Please design the face of a toy drone: a panel with two lit eyes and a textured strip between them. Datum: x from the centreline, y toward the tail, z up from the ground.

The nose has three upright faces. The middle one is at y = -58 out to x = ±15.6. From there the sides sweep back to (±26.1, -50.5). The top cover's edge is at z = 44 and is 1.2 mm thick. The lower body has a 1.2 mm thick lip up to z = 35.2 under each eye, with a floor behind it at z = 34.5. The opening's sides are at x = ±24.6 at the lip and lean outward 3.5 degrees. Behind the middle stands a wall at y = -55.7, which stays visible below z = 39.

The panel is dropped in from above before the cover closes. Each eye, at x = ±21, z = 40.2, takes a lens 3.76 mm in diameter and 2.4 mm long, and a 3 mm lamp from behind, both glued in. It sees knocks but no steady load. 200,000 a year.

The two shells can hold this panel by themselves, so it needs no screws. I make it in two steps of thickness. The front step fills the opening, 0.15 mm behind the body's faces. The rear step starts 1.28 mm back, just behind the 1.2 mm lip, and stands on the floor at z = 34.5. At the top it rises 0.55 mm above the cover's edge and is caught behind it.

The middle stops at z = 39.2, so the body's wall shows below. The middle is about 2.1 mm deep, which just fits in front of that wall.

Behind each eye a 5.7 mm tube points straight back, although the side faces are swept. It takes the lens in a 3.8 mm bore. A step at the bottom of that bore sets the lens's depth, and the lamp enters a 3.15 mm bore from the rear.

With the tubes and all 47 hexagonal dimples in line with y, an ABS moulding opens straight forward without slides. The dimples are 1 mm across and 0.35 mm deep.

The part in FreeCAD (millimetres):

```python
"""Nose panel."""

import FreeCAD as App
import Part
from FreeCAD import Vector
from math import cos, radians, sin, tan

WALL = 1.2
DRAFT = 0.6
SHUT_OFF = 3.5  # degrees that the sides of the body's opening lean outward
NOSE_Y = -58
RIM_Z = 44
NOSE = [(15.6, NOSE_Y), (26.1, -50.5)]
HEAD_Z = 33.3
LIP_Z, LIP_X = 35.2, 19
STRIP_Z, STRIP_X, EYE_PLATE_X = 39.2, 15.2, 24.5  # the plates widen upward by the lean of their opening
EYE_X, EYE_Z, LENS_D, LENS_Y, LENS_L, LED_Y = 21, 40.2, 3.8, -54.3, 2.4, -46.6
EYE_DIMPLE, EYE_DIMPLE_D = (23.6, 42.6), 0.9
GRILLE_D, GRILLE_PITCH, GRILLE_ROWS = 1.0, 1.8, [(40.5, 16), (41.6, 15), (42.7, 16)]


def lean(height, draft=DRAFT):
    return abs(height) * tan(radians(draft))


def rect(x0, y0, x1, y1):
    return [(x0, y0), (x1, y0), (x1, y1), (x0, y1)]


def both_sides(half):
    """A whole outline from its +x half."""
    return [*half, *[(-x, y) for x, y in reversed(half)]]


def inset(points, by):
    """An anticlockwise outline with each side moved inward."""
    moved = []
    for before, corner, after in zip([points[-1], *points], points, [*points[1:], points[0]]):
        a = Vector(corner[0] - before[0], corner[1] - before[1], 0).normalize()
        b = Vector(after[0] - corner[0], after[1] - corner[1], 0).normalize()
        shift = Vector(-a.y - b.y, a.x + b.x, 0) * (by / (1 + a.dot(b)))
        moved.append((corner[0] + shift.x, corner[1] + shift.y))
    return moved


def prism(corners, direction):
    """A closed polygon, extruded."""
    return Part.Face(Part.makePolygon([*corners, corners[0]])).extrude(direction)


def rib(points, z0, z1):
    """An outline drawn from z0 to z1."""
    return prism([Vector(x, y, z0) for x, y in points], Vector(0, 0, z1 - z0))


def profile(points, start, end):
    """An outline in x and z, drawn from start to end along -y."""
    return prism([Vector(x, -start, z) for x, z in points], Vector(0, start - end, 0))


def boss(point, d, start, end, draft=DRAFT):
    """A round boss or core pin along -y, of diameter d at start, narrowing toward end by the draft."""
    seat, axis = Vector(point[0], -start, point[1]), Vector(0, -1, 0)
    r, height = d / 2, end - start
    if draft:
        return Part.makeCone(r, r - lean(height, draft), height, seat, axis)
    return Part.makeCylinder(r, height, seat, axis)


def pair(point):
    return [(-point[0], point[1]), point]


def nose_layer(front, back):
    """A layer that follows the nose's three faces, between two depths behind the cover's edge."""
    plan = both_sides([*NOSE, (NOSE[1][0] + 10.5, NOSE[1][1] + 7.5), (NOSE[1][0] + 10.5, -20)])
    return rib(inset(plan, front), HEAD_Z, RIM_Z + 2).cut(rib(inset(plan, back), HEAD_Z - 1, RIM_Z + 3))


def make_nose_panel():
    foot, top = HEAD_Z + WALL + 0.05, RIM_Z - 0.05
    corner = (LIP_X + 0.1, foot)
    outline = both_sides([(STRIP_X, STRIP_Z), corner, (EYE_PLATE_X - 0.1, foot), (EYE_PLATE_X - 0.1, top + 0.6)])
    raised = both_sides([(STRIP_X, STRIP_Z), (LIP_X - 0.55, LIP_Z + 0.1), (EYE_PLATE_X, LIP_Z + 0.1), (EYE_PLATE_X + lean(top - LIP_Z, SHUT_OFF), top)])
    eye_field = [(16.5, 39.3), (19.2, 36.1), (23.9, 36.1), (24.3, 43.3), (16.5, 43.3)]
    eyes = pair((EYE_X, EYE_Z))

    face = nose_layer(0.15, 1.7).common(profile(raised, 45, 60))
    panel = nose_layer(WALL + 0.08, WALL + 1.05).common(profile(outline, 45, 60))
    panel = panel.fuse(face).removeSplitter()

    field_layer = nose_layer(-1, 0.5)
    for points in ([(-x, z) for x, z in reversed(eye_field)], eye_field, rect(-15, 39.8, 15, 43.4)):
        panel = panel.cut(profile(points, 45, 60).common(field_layer))

    grille = []
    corner_r = GRILLE_D / 2 / cos(radians(30))
    hexagon = [(corner_r * cos(radians(a)), corner_r * sin(radians(a))) for a in range(30, 390, 60)]
    for z, count in GRILLE_ROWS:
        for i in range(count):
            x = (i - (count - 1) / 2) * GRILLE_PITCH
            grille.append(profile([(x + u, z + v) for u, v in hexagon], -NOSE_Y - 0.85, -NOSE_Y + 0.15))
    panel = panel.cut(Part.makeCompound(grille))

    # tubes that hold the lights
    tube_layer = nose_layer(1.8, 12)
    for eye in eyes:
        panel = panel.fuse(boss(eye, 5.7, -LED_Y, -NOSE_Y, -DRAFT).common(tube_layer))
    panel = panel.removeSplitter()
    for eye in eyes:
        panel = panel.cut(boss(eye, 3.15, -LED_Y, -LENS_Y - LENS_L, 0.6))
        panel = panel.cut(boss(eye, LENS_D, -LENS_Y - LENS_L, -NOSE_Y, 0))

    # the ring round each eye, and the dimple beside it
    ring_layer = nose_layer(-1, 1.0)
    for eye in eyes:
        panel = panel.cut(boss(eye, 5.1, 45, 60, 0).common(ring_layer))
    for dimple in pair(EYE_DIMPLE):
        panel = panel.cut(boss(dimple, EYE_DIMPLE_D, 45, 60, 0).common(ring_layer))
    return panel.removeSplitter()


result = make_nose_panel()
Part.show(result)
```
